The rotating cap of a drone's outrunner motor joins the magnet ring to the shaft and the propeller. Heights in mm from the motor's mounting face:
- Shaft: 10.05 diameter, with a 13 mm head whose underside sits at 33. A washer 13 mm across, on the bearing, ends at 27.
- Steel ring: bore 66.8, outside 70, top at 30.
- 28 magnets, evenly spaced, each 5.8 wide at the back, with faces at radius 31.4 and tops at 27.
- Coils: radius 21.8 to 29.4, top at 29.5. The stator's core ends at 26.5.
- Propeller hub: 30 mm flat seat at 34.5, four M3 screws on a 23 circle, reaching down to 28.5.

It turns at up to 7,500 rpm with 3 N m of torque. The hub adds 98 N of lift and 3.6 N m of tilt. Cooling air must reach the coils from above. Yearly need: 1,600.

Everything here must run true to the shaft, so I turn the cap from 6061-T6 and cut the skirt's fit and the shaft's bore in one chucking. Milling adds the rest.

The 10 mm bore grips the shaft with 0.05 mm of press. A recess takes the shaft's head, so lift pulls the cap against it. That grip is short, about 5 mm, and it carries the tilt, so its fit matters. The centre is 6.5 mm thick under the hub for the M3 threads.

Eight windows between radii 17.5 and 29.5 let air in. The spokes between them are 4.5 mm wide and carry mainly torque: 3 N m over eight spokes is 13 N each at the outer end, under 20 MPa in bending. The web's underside at 31 clears the coils by 1.5 mm.

The skirt is 0.06 mm over the ring's bore for a light press. Its lower edge has 28 gaps of 5.9 mm, which space the magnets and stop them at the right height.

The model, in CadQuery:

```python
"""Bell cap."""

from math import asin, cos, degrees, radians, sin
import cadquery as cq

LEAD_IN = 0.4
BELL_D, CAP_WINDOWS, CAP_WINDOW_R, CAP_SPOKE_W, CAP_WINDOW_FILLET = 70, 8, (17.5, 29.5), 4.5, 2.2
STATOR_H = 18
STATOR_Z = 8.5
POLES = 28
MAGNET_ARC = 10
COMB_H, COMB_GAP = 2, 5.9  # teeth on the cap's skirt space the magnets
RING_BORE, RING_Z, RING_H, RING_PRESS = 66.8, 9, 21, 0.06
BEARING_BORE = 10
SHIM_T = 0.5
STATOR_TOP = STATOR_Z + STATOR_H
CAP_Z, RING_TOP = STATOR_TOP + SHIM_T, RING_Z + RING_H
COMB_Z = CAP_Z - COMB_H
CAP_TOP, CAP_RIM_TOP, CAP_WEB_Z, CAP_HUB_Z = 34.5, 33.2, 31, 28
CAP_HUB_D, CAP_BOSS_D, CAP_FACE_D, CAP_SKIRT_BORE, CAP_RECESS_D = 29, 13.5, 31, 63.6, 13.5
SHAFT_HEAD_Z = 33
HUB_PCD = 23


def turn(x, y, angle):
    a = radians(angle)
    return x * cos(a) - y * sin(a), x * sin(a) + y * cos(a)


def ring_of(radius, count, start=0):
    return [turn(radius, 0, start + 360 * i / count) for i in range(count)]


HUB_HOLES = ring_of(HUB_PCD / 2, 4, 45)


def cap_window():
    inner, outer = CAP_WINDOW_R
    # half the angle each arc spans between the parallel-sided spokes
    inner_a, outer_a = (180 / CAP_WINDOWS - degrees(asin(CAP_SPOKE_W / 2 / r)) for r in CAP_WINDOW_R)
    return (
        cq.Workplane("XY", origin=(0, 0, CAP_WEB_Z))
        .moveTo(*turn(inner, 0, -inner_a))
        .lineTo(*turn(outer, 0, -outer_a))
        .threePointArc((outer, 0), turn(outer, 0, outer_a))
        .lineTo(*turn(inner, 0, inner_a))
        .threePointArc((inner, 0), turn(inner, 0, -inner_a))
        .close()
        .extrude(CAP_TOP - CAP_WEB_Z)
        .edges("|Z")
        .fillet(CAP_WINDOW_FILLET)
    )


C = LEAD_IN
SKIRT_R = (RING_BORE + RING_PRESS) / 2
CAP_SKIRT = [(SKIRT_R - C / 2, COMB_Z), (SKIRT_R - C / 2, CAP_Z), (SKIRT_R, CAP_Z + C), (SKIRT_R, RING_TOP), (BELL_D / 2, RING_TOP)]
CAP_CROWN = [(BELL_D / 2, CAP_RIM_TOP - 1), (BELL_D / 2 - 1, CAP_RIM_TOP), (CAP_WINDOW_R[1] + 1, CAP_RIM_TOP), (CAP_FACE_D / 2, CAP_TOP)]
CAP_BORE = [(BEARING_BORE / 2, CAP_Z), (BEARING_BORE / 2, SHAFT_HEAD_Z - C), (BEARING_BORE / 2 + C, SHAFT_HEAD_Z), (CAP_RECESS_D / 2, SHAFT_HEAD_Z), (CAP_RECESS_D / 2, CAP_TOP)]
CAP_HOLLOW = [(CAP_BOSS_D / 2, CAP_Z), (CAP_BOSS_D / 2, CAP_HUB_Z), (CAP_HUB_D / 2, CAP_HUB_Z), (CAP_HUB_D / 2, CAP_WEB_Z), (CAP_SKIRT_BORE / 2, CAP_WEB_Z), (CAP_SKIRT_BORE / 2, COMB_Z)]

part = (
    cq.Workplane("XZ")
    .polyline(CAP_HOLLOW + CAP_SKIRT + CAP_CROWN + CAP_BORE[::-1])
    .close()
    .revolve(360, (0, 0, 0), (0, 1, 0))
)

window = cap_window()
for i in range(CAP_WINDOWS):
    part = part.cut(window.rotate((0, 0, 0), (0, 0, 1), 360 * i / CAP_WINDOWS))

comb = (
    cq.Workplane("XY", origin=(0, 0, COMB_Z))
    .polarArray(CAP_SKIRT_BORE / 2, MAGNET_ARC / 2, 360, POLES)
    .rect(COMB_GAP, COMB_GAP)
    .extrude(COMB_H)
)
part = part.cut(comb)

result = (
    part.copyWorkplane(cq.Workplane("XY", origin=(0, 0, CAP_TOP)))
    .pushPoints(HUB_HOLES)
    .hole(3)
)
```
